This part joins a drone's rear landing leg to its frame. Datum: centre of the leg tube's top end, x aft, z up.

The leg is an upright aluminium tube, 28 mm across. Above it is the underside of a frame casting. From x 17.2 aft it is flat and rises at 6.5°, in a plane that cuts the tube's axis 7.4 mm up; forward of x 17.2 it slopes up and away, and is 12.3 mm up on the axis. It has four M4 threads, at x 25.1 and 47.0, y ±21.5. A thin plate that carries a cross stay also hangs here, outboard, on two M4 screws at x 24.5, z −34 and −50; its inner face is at 16 mm from the tube's axis.

A 3 g landing on two legs pushes 1,030 N up the tube. The tube must neither turn nor pull out, yet be replaceable. A battery bracket stands 28 mm inboard of the axis. Mud and fertiliser; 6,000 a year.

With a socket, a flange at an angle and ribs between, milling from solid would be wasteful at 6,000 a year. I die-cast it in A380 and paint it. Two slides form the socket and the hollow above it.

The socket is 40 mm deep and machined to 28.1 mm. The tube's end bears on its closed top, so 1,030 N presses on the end of a 1.5 mm wall with only 8 MPa. From z = −20 down, a 3 mm slit opens the socket aft. Two M4 screws draw it shut on the tube, and their bosses reach out to 16 mm, so the same screws hold the stay's plate.

All four frame screws lie aft of the leg. The 5 mm flange runs on to about 19 mm forward of the axis, but forward of x = 17.2 it touches nothing: on the axis the frame is 4.8 mm above it. So the push does pry at the screws, with 1,030 N × 17.2 mm = 17.7 N m about the edge of the frame's flat. The aft pair, 29.8 mm behind that edge, holds this with about 300 N a screw, only 34 MPa in an M4. The flange and its 26 mm deep gusset bend with some 21 MPa there, where A380 yields at about 160. A gusset and two ribs brace it aft. At 52 mm wide it clears the battery bracket by 2 mm.

CAD program (CadQuery, mm):

```python
"""Rear leg mount."""

import math
import cadquery as cq

CLEAR = {2: 2.4, 3: 3.4, 4: 4.5, 5: 5.5, 6: 6.6}
DRAFT = 1  # degrees on moulded and cast walls
FRAME_X, FRAME_Z, RAIL_SLOPE, HINGE_LEAN = 67, 485, 12, 6.5
HINGE_S = 260
FORK_H = 84
SKID_D = 28
REAR_LEG_X, REAR_LEG_TOP, SOCKET_DEPTH, SOCKET_BORE = 293, 378, 40, SKID_D + 0.1
MOUNT_W, MOUNT_FLANGE_W, MOUNT_FLANGE_T, MOUNT_WALL, MOUNT_WEB, MOUNT_LUG_W, MOUNT_SLIT = 34, 52, 5, 3.5, 5, 14, 3
MOUNT_SCREWS = [(x, y) for x in (-14, 8) for y in (-21.5, 21.5)]
FLANGE = (-22, 52)
RIBS = ((-19, 28), (-2, 28))
GUSSET = [(-19, 1), (-19, -26), (22, -26), (22, 1)]
FIN = [(-15, 6), (-29, 3, 3), (-35, -1, 2), (-35, -15, 3), (-15, -39)]
LUG_ROOT = [(15, -39), (31, -39), (31, -24, 3), (15, -24)]
LUG_END = [(19, -56, 4), (31, -56, 4), (31, -30), (19, -30)]
LUG_SCREWS = [(24.5, -34), (24.5, -50)]
SLIT_TOP = -20
HANGER_Y = 16


def tan(degrees):
    return math.tan(math.radians(degrees))


def outline(points):
    """A face through corners (x, y), or (x, y, radius) for a rounded one."""
    corners = [p[:2] for p in points]
    sketch = cq.Sketch().polygon([*corners, corners[0]])
    for x, y, radius in (p for p in points if len(p) == 3):
        sketch = sketch.reset().vertices(cq.selectors.NearestToPointSelector((x, y, 0))).fillet(radius)
    return sketch.reset()


def rectangle(x, y, corner):
    return outline([(a, b, corner) for a, b in ((x[0], y[0]), (x[1], y[0]), (x[1], y[1]), (x[0], y[1]))])


def across(plane, sketch, width):
    """A prism both ways from a parting at y = 0; it narrows on its way by its draft."""
    half = cq.Workplane(plane).placeSketch(sketch).extrude(width / 2, taper=DRAFT)
    return half.union(half.mirror("XZ"))


# The flat underside of the frame casting, as seen from the top of its leg; z up, and x forward
slope, tilt = math.radians(RAIL_SLOPE), math.radians(HINGE_LEAN)
hinge = cq.Vector(
    FRAME_X + HINGE_S * math.cos(slope) - REAR_LEG_X,
    0,
    FRAME_Z - HINGE_S * math.sin(slope) - REAR_LEG_TOP,
)
seat_up = cq.Vector(-math.sin(tilt), 0, math.cos(tilt))
seat_forward = cq.Vector(-math.cos(tilt), 0, -math.sin(tilt))
seat_at = hinge - seat_up * (FORK_H / 2)
seat = cq.Plane(origin=seat_at, xDir=seat_forward, normal=seat_up)
seat_side = cq.Plane(origin=seat_at, xDir=seat_forward, normal=(0, 1, 0))

# A slit socket under a flange, with a ribbed gusset on one side and a fin on the other.
# Its die opens along y; two slides form the socket and the top.
half, lean = MOUNT_W / 2, tan(DRAFT)
section = [(half + half * lean, 0), (half, half, 7), (-half, half, 7), (-half - half * lean, 0), (-half, -half, 7), (half, -half, 7)]
mount = (
    cq.Workplane("XY", origin=(0, 0, -SOCKET_DEPTH))
    .placeSketch(outline(section))
    .extrude(SOCKET_DEPTH + 20)
)
flange_bottom = -MOUNT_FLANGE_T - (MOUNT_SCREWS[1][1] - 3.8) * lean
mount = mount.union(across(seat_side, rectangle(FLANGE, (flange_bottom, 5), 1.5), MOUNT_FLANGE_W))
for x, depth in RIBS:
    rib = rectangle((x - MOUNT_WALL / 2, x + MOUNT_WALL / 2), (-depth, 1), 1.5)
    mount = mount.union(across(seat_side, rib, MOUNT_W - 2))
mount = mount.union(across(seat_side, outline(GUSSET), MOUNT_WEB))
mount = mount.union(across("XZ", outline(FIN), MOUNT_WEB))
lug = across("XZ", outline(LUG_ROOT), MOUNT_LUG_W).union(across("XZ", outline(LUG_END), MOUNT_LUG_W))
mount = mount.union(lug)

# bosses that carry the hanger
sides = [(x, z, hand) for x, z in LUG_SCREWS for hand in (-1, 1)]
for x, z, hand in sides:
    boss = cq.Solid.makeCone(5, 5 - HANGER_Y * lean, HANGER_Y, cq.Vector(x, 0, z), cq.Vector(0, hand, 0))
    mount = mount.union(cq.Workplane(obj=boss))
# their holes are wider toward the mouth
for x, z, hand in sides:
    pin = cq.Solid.makeCone(
        CLEAR[4] / 2 + HANGER_Y * lean, CLEAR[4] / 2, HANGER_Y,
        cq.Vector(x, hand * HANGER_Y, z), cq.Vector(0, -hand, 0),
    )
    mount = mount.cut(cq.Workplane(obj=pin))

# flat top against the frame casting
mount = mount.cut(cq.Workplane(seat).rect(200, 200).extrude(100))

# pocket above the socket
inside = half - MOUNT_WALL
pocket_top = seat_at.z + 12
pocket = (
    cq.Workplane("YX", origin=(0, 0, pocket_top))
    .placeSketch(rectangle((-inside, inside), (-inside, inside), 4))
    .extrude(pocket_top - MOUNT_WALL, taper=DRAFT)
)
mount = mount.cut(pocket)

# slit of the clamp
far = -SOCKET_DEPTH - 40
top_y = MOUNT_SLIT / 2
far_y = top_y + (SLIT_TOP - far) * lean
slit = (
    cq.Workplane("YZ")
    .polyline([(-far_y, far), (far_y, far), (top_y, SLIT_TOP), (-top_y, SLIT_TOP)])
    .close()
    .extrude(35)
)
mount = mount.cut(slit)

# the leg's seat
socket = (
    cq.Workplane("XZ")
    .polyline([
        (0, 0),
        (SOCKET_BORE / 2, 0),
        (SOCKET_BORE / 2, 0.8 - SOCKET_DEPTH),
        (SOCKET_BORE / 2 + 0.8, -SOCKET_DEPTH),
        (0, -SOCKET_DEPTH),
    ])
    .close()
    .revolve(360, (0, 0), (0, 1))
)
mount = mount.cut(socket)

# screw holes in the flange
screws = cq.Workplane(seat).pushPoints(MOUNT_SCREWS).circle(CLEAR[4] / 2).extrude(-(MOUNT_FLANGE_T + 1))
result = mount.cut(screws)
```
